Please design the input shaft of a 6:1 worm gearbox. Positions count along the shaft from the middle of the mesh.

It drives a bronze wheel of 24 teeth: normal module 2.5, right-handed, 66 mm pitch diameter, 18 mm wide, axes at 90° and 45 mm apart. The shaft goes in through a 40 mm bore, past the wheel. Two taper roller bearings of 17 mm bore have inner rings 12 mm wide with their backs at ±32. Lip seals for a 16 mm shaft sit between ±47.5 and ±54.5. Couplings of 16 mm bore go on both ends from ±57 to ±95, each with a 5 x 5 x 32 key centred at ±77.

Up to 46.5 Nm passes from end to end, and tooth thrust reaches 3 kN either way. Full-load speed is 300 rpm, in grease. Our shop can't grind threads. Yearly need: 2,000.

A 6:1 ratio on 24 teeth means four starts, and the 45 mm centres leave a 24 mm pitch diameter. The thread is 29 mm outside and 17.75 mm at the root. That is too slim for a separate worm on a 17 mm shaft, so worm and shaft are one piece.

Quenching would distort the flanks, and we can't grind them true. I therefore turn tempered 31CrMoV9, chase the thread and nitride it, which leaves the flanks true, then polish them. Journals and seal tracks are ground between the same centres.

The thread ends at ±19. A 17.5 mm neck, just below the root, lets the tool run out. Collars of 23 mm give the bearings their shoulders at ±32 and pass the 3 kN thrust, with small undercuts for the grinding wheel.

The weakest place in torsion is the 3 mm deep keyway. On the 13 mm core beneath it, 46.5 Nm gives 16 x 46,500 / (π x 13³) = 108 N/mm², low for this steel.

The part in build123d (millimetres):

```python
"""Worm shaft."""

from collections import namedtuple
from math import asin, pi, radians, tan
from build123d import *

CHAMFER = 1
THREAD_CHAMFER = 2
CENTRE_D = 5
SHAFT_GRIP = 0.01
KEY_GRIP = 0.03
KEYWAY_R = 0.2
MODULE = 2.5
STARTS = 4
WORM_PITCH_D = 24
HELIX = asin(STARTS * MODULE / WORM_PITCH_D)
WORM_D, WORM_ROOT_D = WORM_PITCH_D + 2 * MODULE, WORM_PITCH_D - 2.5 * MODULE
WORM_LEAD = pi * WORM_PITCH_D * tan(HELIX)
WORM_ANGLE = 44
WORM_ROOT_W = 2.1
Taper = namedtuple("Taper", "bore outside width cone_w cup_w rib_d race_d angle")
WORM_BEARING = Taper(17, 40, 13.25, 12, 11, 29, 31.4, 13)  # 30203, C 23.4 kN, C0 18.6 kN
BEARING_X = 32
WORM_HALF = 95
INPUT_D = 16
DRIVE_KEY, DRIVE_KEY_L, DRIVE_KEY_DEPTH, DRIVE_KEY_X = 5, 32, 3, 77  # DIN 6885 A
THREAD_HALF, NECK_D, NECK_X, NECK_R, COLLAR_D = 19, 17.5, 28, 1.5, 23
UNDERCUT_D, UNDERCUT_W, UNDERCUT_R, JOURNAL_END = 16.6, 2, 0.5, 44.5


def turned(outline):
    """Revolves a half section of (diameter, z) points about Z."""
    with BuildPart() as body:
        with BuildSketch(Plane.XZ):
            Polygon([(d / 2, z) for d, z in outline], align=None)
        revolve()
    return body.part


def thread_groove(root_d, open_d, root_w, angle, lead):
    """One right-handed turn of a trapezoidal groove, from +X at z = 0."""
    open_w = root_w + abs(open_d - root_d) * tan(radians(angle / 2))
    with BuildPart() as groove:
        with BuildLine():
            Helix(lead, lead, root_d / 2)
        with BuildSketch(Plane.XZ):
            Polygon((root_d / 2, -root_w / 2), (open_d / 2, -open_w / 2), (open_d / 2, open_w / 2), (root_d / 2, root_w / 2), align=None)
        sweep(is_frenet=True)
    return groove.part


def centre_hole(z):
    """Half section of the centre hole in a shaft's end at z"""
    depth = CENTRE_D / 2 / tan(radians(30))
    return [(0, z - depth if z > 0 else z + depth), (CENTRE_D, z)]


WORM_INPUT = [(INPUT_D - 2 * CHAMFER, WORM_HALF), (INPUT_D, WORM_HALF - CHAMFER), (INPUT_D, JOURNAL_END + 2),
              (WORM_BEARING.bore + SHAFT_GRIP, JOURNAL_END), (WORM_BEARING.bore + SHAFT_GRIP, BEARING_X + UNDERCUT_W)]
WORM_SHOULDER = [(UNDERCUT_D, BEARING_X + UNDERCUT_W / 2), (UNDERCUT_D, BEARING_X), (COLLAR_D, BEARING_X), (COLLAR_D, NECK_X)]
WORM_NECK = [(NECK_D, NECK_X), (NECK_D, THREAD_HALF)]
WORM_CHAMFER = [(COLLAR_D, THREAD_HALF), (WORM_D, THREAD_HALF - THREAD_CHAMFER)]

half = centre_hole(WORM_HALF) + WORM_INPUT + WORM_SHOULDER + WORM_NECK + WORM_CHAMFER
# Instead of being quenched and ground, the flanks are finished in tempered steel, nitrided, which leaves them true, and polished
groove = thread_groove(WORM_ROOT_D, WORM_D + 1, WORM_ROOT_W, WORM_ANGLE, WORM_LEAD)
with BuildPart() as start:
    with Locations((0, 0, -WORM_LEAD), (0, 0, 0)):
        add(groove)
    Box(2 * WORM_D, 2 * WORM_D, THREAD_HALF + NECK_X, mode=Mode.INTERSECT)
with BuildPart() as worm:
    add(turned(half + [(d, -z) for d, z in reversed(half)]))
    for diameter, reach, radius in ((NECK_D, NECK_X, NECK_R), (UNDERCUT_D, BEARING_X, UNDERCUT_R)):
        corners = worm.edges().filter_by(GeomType.CIRCLE).group_by(SortBy.RADIUS).group(diameter / 2)
        fillet(corners.filter_by_position(Axis.Z, -reach - 0.1, reach + 0.1), radius)
    with PolarLocations(0, STARTS):
        add(start.part, mode=Mode.SUBTRACT)
    with BuildSketch(Plane.YZ.offset(DRIVE_KEY_DEPTH - INPUT_D / 2)):
        with GridLocations(0, 2 * DRIVE_KEY_X, 1, 2):
            SlotOverall(DRIVE_KEY_L, DRIVE_KEY - KEY_GRIP, rotation=90)
    extrude(amount=-DRIVE_KEY, mode=Mode.SUBTRACT)
    floors = worm.faces(Select.LAST).filter_by(Plane.YZ)
    fillet(floors.edges(), KEYWAY_R)

result = worm.part
```
